A piezo atomizer disc, 16 mm across and 0.8 mm thick, must be held by its edge so that it can vibrate at 108 kHz, while water behind it stays behind it. This seal goes into a round cup of 20 mm. A plate with a pressing face 15 mm across closes the cup from the front and leaves 2.5 mm between face and floor. A wet wick touches the disc's back over about 8 by 6.5 mm at its centre. Two 0.7 mm leads leave the disc's front near its edge and must get out sideways. The squeeze should be 10 to 30%, in clean water at 5 to 35 °C, for 200,000 fans a year.

Silicone is soft enough to hold the disc without choking its vibration, and it stays so in water.

The ring is 3 mm thick in a 2.5 mm space. An inner groove, 16 mm across and 0.8 mm wide, takes the disc between two lips of 1.1 mm. The disc doesn't give, so the lips' 2.2 mm of rubber takes up the whole 0.5 mm, a squeeze of 23%.

The back lip opens to 13 mm, well clear of the wick. The front lip opens to 12 mm, so the 15 mm pressing face bears on a band 1.5 mm wide, just inside the disc's edge.

The leads need a way out that doesn't break the seal. A notch 2 mm wide starts at a radius of 7 mm and runs outward through the front lip only. That leaves an unbroken land 1 mm wide inside it.

I have it compression moulded, with the parting away from the sealing faces. The groove is an undercut, but the rubber stretches off the core.

CAD program (CadQuery, mm):

```python
"""Disc seal."""

import cadquery as cq

DISC_D, DISC_T, SEAL_D, SEAL_T = 16, 0.8, 20, 3  # 16 mm atomizer disc in its 20 mm ring
SEAL_BORE, SEAL_BACK_BORE, LEAD_NOTCH_R = 12, 13, 7

front, back, disc, out, lip, groove = SEAL_BORE / 2, SEAL_BACK_BORE / 2, DISC_D / 2, SEAL_D / 2, SEAL_T / 2, DISC_T / 2
seal = (
    cq.Workplane("YZ")
    .polyline([(back, -lip), (out, -lip), (out, lip), (front, lip), (front, groove), (disc, groove), (disc, -groove), (back, -groove)])
    .close()
    .revolve(360, (0, 0), (0, 1))
    .edges(cq.selectors.RadiusNthSelector(-1))
    .fillet(0.5)
)

# notch for the leads
notch = cq.Workplane("XY", origin=(0, out, groove)).box(2, 2 * (out - LEAD_NOTCH_R), lip, centered=(True, True, False))

result = seal.cut(notch)
```
